During transport and storage, a motor's power connector has to be kept free of dust and knocks by something the customer pulls off by hand and throws away. The connector's barrel carries a 1 1/8-18 UNEF thread, 28.58 mm across, and stands 19 mm above a square flange; the heads of four screws, 2.4 mm high, leave a circle of 32.5 mm free round it, and there is 40 mm of height above the flange. It carries no load but its own grip, and 12,000 are needed a year.

A cap that is pushed over a thread has to stretch, so I mould it in soft TPE. It then needs no thread of its own, and it can be pulled off the mould's core as it is later pulled off the connector.

The bore is 0.05 mm a side smaller than the thread near its mouth and tapers by another 0.25 mm toward the roof, so the grip grows as the cap goes on. The mouth flares by 0.5 mm to find the barrel.

The wall is about 2 mm, which makes the outside 32.4 mm and just passes between the screw heads. The inside is 21 to 24 mm deep, so the barrel's end does not touch the roof with the cap's rim 1 mm above the flange. That gap leaves an edge to pull on. The top is a rounded dome with a small pip, 26.3 mm high in all.

CAD program (CadQuery, mm):

```python
"""Power cap."""

import cadquery as cq

POWER = dict(thread=28.58, cap=32.4, rim=0.8, shoulder=14, crown=31.6)
CAP_H = 25.5
CAP_ROOF = 22.5


def turned(points, corners):
    """A solid turned about Z from a profile with some of its corners rounded."""
    section = cq.Sketch().polygon([*points, points[0]])
    for corner, radius in corners.items():
        section.reset().vertices(cq.selectors.NearestToPointSelector((*corner, 0))).fillet(radius).reset()
    return cq.Workplane("XZ").placeSketch(section).revolve(360, (0, 0, 0), (0, 1, 0))


def cap_room(size):
    """The inside of a cap, a little under the thread that it grips."""
    bore = size["thread"] / 2 - 0.05
    roof = (bore - 0.25, CAP_ROOF - 1)
    return turned(
        [(0, 0), (bore + 0.5, 0), (bore, 0.8), roof, (2, CAP_ROOF + 1.4), (0, CAP_ROOF + 1.8)],
        {roof: 4.5},
    )


size = POWER

r, crown = size["cap"] / 2, size["crown"] / 2
corners = {(r - 0.2, size["shoulder"]): 10, (crown, CAP_H - 2.2): 6.5, (2.6, CAP_H + 0.1): 1.5, (1.4, CAP_H + 0.8): 2}
part = turned(
    [(0, 0), (r - size["rim"] / 3, 0), (r, size["rim"]), *corners, (0, CAP_H + 0.8)],
    corners,
)

result = part.cut(cap_room(size))
```
